The right-hand fence of a robot cell stands on a rail on the floor. Datum: the front post's axis; distances run rearward and inward.

- Four 45 mm aluminium posts stand at 0, 737, 1,474 and 1,519 mm, their lower ends 80 mm above the floor. Each has an M8 thread up its core.
- Each post also gets a corner gusset, held to the rail by an M6 screw 42.5 mm inward of the post's axis.
- An 80 mm square rear rail is welded on at right angles, inward, centred at 1,557.5 mm.
- A safety sensor's cable comes down beside the front post and must run hidden and protected into the rear rail, with its M12 plug on.
- Two M10 floor anchors hold the rail, set from above.
- The rail may reach 40 mm outward and 100 mm inward of the posts.
- Trucks bump it. 100 a year.

The rail has to be a beam, a cable duct and something to weld to, so I saw it from 80 x 80 x 3 mm steel tube. The height matches the posts' ends, and steel stands truck knocks. It's 1,627 mm long.

Under each post the top wall has a 9 mm hole for the M8 screw. A 16 mm hole below it in the bottom wall lets screw and key in before the fence is stood up. The gusset holes take M6 rivet nuts, as nobody can hold a nut inside. Their slight countersink lets the nuts lie flush.

The cable enters through a 24 mm hole in the top, 70 mm behind the front post, and leaves through another in the inner wall, into the rear rail. Both are wide enough for a plug and a grommet.

Each anchor passes a 24 mm hole in the top and clamps the bottom wall through a 13 mm one. Clamped across both walls, the tube could be squashed.

The part in CadQuery (millimetres):

```python
"""Right floor rail. y = 0 is its front end, 19.5 ahead of the front post's axis; x = 0 is its middle, 14.5 inward of the posts' axes, and x runs outward."""

import cadquery as cq

PLINTH_REAR = 770
ANCHOR_HOLE = 13
PROFILE = 45
FENCE_X = 1565
FENCE_FRONT = -860
FRONT_POST, SIDE_MULLION, SIDE_POST = FENCE_FRONT + PROFILE / 2, -100.5, 636.5
RAIL = 80
RAIL_WALL = 3
RAIL_X = FENCE_X + PROFILE / 2 - RAIL / 2 + 3
RAIL_Y = PLINTH_REAR - RAIL / 2 - 10
CURTAIN_WAY = FRONT_POST + 70
RAIL_WAY = 24
RAIL_ANCHOR_Y = (-690, 560)
GUSSET_HOLE = 20
CLEAR = {2: 2.4, 3: 3.4, 4: 4.5, 5: 5.5, 6: 6.6, 8: 9, 10: 11}
RIVET_HOLE = 9


def box_tube(width, high, wall, length):
    """Along y, standing on z = 0."""
    plane = cq.Workplane("XZ", origin=(0, 0, high / 2))
    outer = plane.rect(width, high).extrude(-length).edges("|Y").fillet(2 * wall)
    inner = plane.rect(width - 2 * wall, high - 2 * wall).extrude(-length).edges("|Y").fillet(wall)
    return outer.cut(inner)


RAIL_FRONT = FENCE_FRONT + RAIL_WALL
FLOOR_GUSSETS = (FRONT_POST, SIDE_MULLION, SIDE_POST, SIDE_POST + PROFILE)


def rail_places(inset):
    """On the rail's top, so far inward of each post's axis."""
    return [(FENCE_X - inset - RAIL_X, y - RAIL_FRONT) for y in FLOOR_GUSSETS]


rivet_places = rail_places(PROFILE / 2 + GUSSET_HOLE)
curtain_way = (-15, CURTAIN_WAY - RAIL_FRONT)
rail_anchors = [(-15, y - RAIL_FRONT) for y in RAIL_ANCHOR_Y]

top = cq.Workplane("XY", origin=(0, 0, RAIL))
floor = cq.Workplane("XY", origin=(0, 0, RAIL_WALL))
inner_side = cq.Workplane("YZ", origin=(RAIL_WALL - RAIL / 2, 0, RAIL / 2))

result = (
    box_tube(RAIL, RAIL, RAIL_WALL, PLINTH_REAR - RAIL_FRONT)
    .copyWorkplane(top)
    .pushPoints(rivet_places)
    .cskHole(RIVET_HOLE, RIVET_HOLE + 1, 90, depth=RAIL_WALL)
    .copyWorkplane(top)
    .pushPoints(rail_places(0))
    .hole(CLEAR[8], RAIL_WALL)
    .copyWorkplane(floor)
    .pushPoints(rail_places(0))
    .hole(16, RAIL_WALL)  # way of the screw into the post's core
    # Down into the side rail, and across into the rear rail.
    .copyWorkplane(top)
    .pushPoints([curtain_way])
    .hole(RAIL_WAY, RAIL_WALL)
    .copyWorkplane(inner_side)
    .pushPoints([(RAIL_Y - RAIL_FRONT, 0)])
    .hole(RAIL_WAY, RAIL_WALL)
    # An anchor goes down through the rail's top and clamps its floor.
    .copyWorkplane(top)
    .pushPoints(rail_anchors)
    .hole(RAIL_WAY, RAIL_WALL)
    .copyWorkplane(floor)
    .pushPoints(rail_anchors)
    .hole(ANCHOR_HOLE, RAIL_WALL)
)
```
